- Carries the left ends of a crawler's two axles, between housing and side case. 100 a year.
- Datum: front axle's centre, on the housing's side face; y ahead, z up, x outward. The rear axle is at y -104.
- Bearings 15 x 24 x 5 at x -3.5 to 1.5. Front: up to 420 N.
- Front: a clamp collar, bore 32, turns by hand between x -19 and -0.3; a 15 x 26 x 7 seal starts at x -19.
- Rear: a 15 x 21 x 3 seal; a wheel turns inboard of x -7.5.
- M4 screws pass at (-16, 38.75), (-86, 38.75), (-33, -8.5), (-57.5, -8.5); 4 mm dowels at (-22.5, 38.75), (-79.5, 38.75).
- M3 screws from outside end here: (10.5, 22), (-114.5, 22), (-22, -11.5), (-82, -11.5).
- The case's recess, 3.9 mm deep, leaves radius 20.6 round each axle, z 30.6 over y -116.6 to 12.6, z 44.6 over y -94 to -10, and below an arch of radius 152.4 about (-52, -165).
- Water outside, grease inside.

The two bearing seats have to stay parallel and 104 mm apart, so one piece carries both, milled from 6061 and anodised with the fits masked. Both 23.98 mm seats are bored in one set-up from outside. Behind each, a 21 mm bore leaves a 1.5 mm shoulder for the outer ring, and at the rear the same bore takes the seal.

At 4 mm thick, the plate stands 0.1 mm out of the recess, so the case bears on the plate and not on the housing. The plate gives the M3 screws seven turns of thread. Its outline stays 0.15 mm inside the recess, so the dowels locate it and not the edge.

The front boss does two jobs. Outside it is the collar's journal, 31.96 mm in a 32 mm bore and 19 mm long. Inside it holds the 26 mm seal, with 3 mm of wall left. The rear boss is 40 mm across and only 7 mm high, which keeps it 0.5 mm off the wheel.

The model, in CadQuery:

```python
"""Left plate, in its place on the crawler: x 0 is midway between the housing's side faces, and z 0 is on the steel.

The plate is drawn on the right, with the brief's datum at (77.5, 0, 34) and outward +x, and mirrored last.
In the finished part the datum lies at (-77.5, 0, 34), and outward is -x.
"""

import math
import cadquery as cq

CLEAR = {2: 2.4, 2.5: 2.9, 3: 3.4, 4: 4.5}
LEAD_IN = 0.4
PRESS = 0.02  # a bearing's seat under its outer ring
WHEEL_D, WHEELBASE = 68, 104
AXLE_Z = WHEEL_D / 2
AXLES_Y = (0, -WHEELBASE)
MID_Y = -WHEELBASE / 2
BEARING_D, BEARING_X = 24, 74  # 6802
BODY_X = 77.5
END_R = 22
ARCH_R = 151
LEDGE_Z = 66
LEDGE_TO = 66
PLATE_T, PLATE_RIM = 4, 1.4
PIVOT_D, CHEEK_X = 32, 58.5
SEAL_W = 7
AXLE_SEAL_D = 26
THIN_SEAL_W = 3
REAR_SEAL_D = 21
REAR_SEAL_X = BEARING_X - THIN_SEAL_W - 0.5
CASE_SCREWS = [(-16, 72.75), (-86, 72.75), (-33, 25.5), (-57.5, 25.5)]  # through case and plate into the housing
RIM_SCREWS = [(MID_Y + s * y, z) for y, z in ((62.5, 56), (30, 22.5)) for s in (1, -1)]  # draw the plate's ends onto the case
CASE_DOWELS = [(-22.5, 72.75), (-79.5, 72.75)]
DOWEL_D = 4


def polar(centre, r, degrees):
    return centre[0] + r * math.cos(math.radians(degrees)), centre[1] + r * math.sin(math.radians(degrees))


def bearing_to(a, b):
    return math.degrees(math.atan2(b[1] - a[1], b[0] - a[0]))


FRONT_AXLE, REAR_AXLE = ((y, AXLE_Z) for y in AXLES_Y)

inset = PLATE_RIM + 0.15
r = END_R - inset
arch = (MID_Y, AXLE_Z - math.sqrt((ARCH_R + END_R) ** 2 - MID_Y**2))
ledge, top, half, end = LEDGE_Z - inset, 80 - inset, 43.4 - inset, LEDGE_TO - inset
outer = BODY_X + PLATE_T

# The lower edge is an arch that clears a 100 mm pipe.
plate = (
    cq.Workplane("YZ", origin=(BODY_X, 0, 0))
    .moveTo(*polar(REAR_AXLE, r, 162))
    .threePointArc(polar(REAR_AXLE, r, 225), polar(REAR_AXLE, r, bearing_to(REAR_AXLE, arch)))
    .threePointArc(polar(arch, ARCH_R + inset, 90), polar(FRONT_AXLE, r, bearing_to(FRONT_AXLE, arch)))
    .threePointArc(polar(FRONT_AXLE, r, -45), polar(FRONT_AXLE, r, 18))
    .lineTo(MID_Y + end, ledge)
    .lineTo(MID_Y + half, ledge)
    .lineTo(MID_Y + half, top)
    .lineTo(MID_Y - half, top)
    .lineTo(MID_Y - half, ledge)
    .lineTo(MID_Y - end, ledge)
    .close()
    .extrude(PLATE_T)
)

# Corners: the ledge's ends, the ledge's roots, the top
plate = (
    plate.edges("|X")
    .filter(lambda e: abs(e.Center().z - ledge) < 0.01 and abs(e.Center().y - MID_Y) > half + 1)
    .fillet(3.2)
)
plate = (
    plate.edges("|X")
    .filter(lambda e: abs(e.Center().z - ledge) < 0.01 and abs(e.Center().y - MID_Y) < half + 0.01)
    .fillet(2.8 + inset)
)
plate = plate.edges("|X and >Z").fillet(10 - inset)

# Bosses round the axles
rear_boss = cq.Workplane("YZ", origin=(REAR_SEAL_X, 0, 0)).pushPoints([REAR_AXLE]).circle(40 / 2).extrude(BODY_X - REAR_SEAL_X)
pivot = cq.Workplane("YZ", origin=(CHEEK_X, 0, 0)).pushPoints([FRONT_AXLE]).circle((PIVOT_D - 0.04) / 2).extrude(BODY_X - CHEEK_X)
plate = plate.union(rear_boss).union(pivot)

# Bearing seats, screws and dowels, from the outer face
plate = (
    plate.copyWorkplane(cq.Workplane("YZ", origin=(outer, 0, 0)))
    .pushPoints([FRONT_AXLE, REAR_AXLE])
    .cboreHole(REAR_SEAL_D, BEARING_D - PRESS, outer - BEARING_X)
    .pushPoints(CASE_SCREWS)
    .hole(CLEAR[4])
    .pushPoints(RIM_SCREWS)
    .hole(3)
    .pushPoints(CASE_DOWELS)
    .hole(DOWEL_D + 0.02)
)

# Front axle's seal, from the inner end
seal = cq.Workplane("YZ", origin=(CHEEK_X, 0, 0)).pushPoints([FRONT_AXLE]).circle(AXLE_SEAL_D / 2).extrude(SEAL_W)
plate = plate.cut(seal)

# Lead-ins of the bearings and seals
mouths = [(outer, (BEARING_D - PRESS) / 2), (REAR_SEAL_X, REAR_SEAL_D / 2), (CHEEK_X, AXLE_SEAL_D / 2)]
plate = (
    plate.edges("%CIRCLE")
    .filter(lambda e: any(abs(e.Center().x - x) < 0.001 and abs(e.radius() - radius) < 0.001 for x, radius in mouths))
    .chamfer(LEAD_IN)
)

result = plate.mirror("YZ")
```
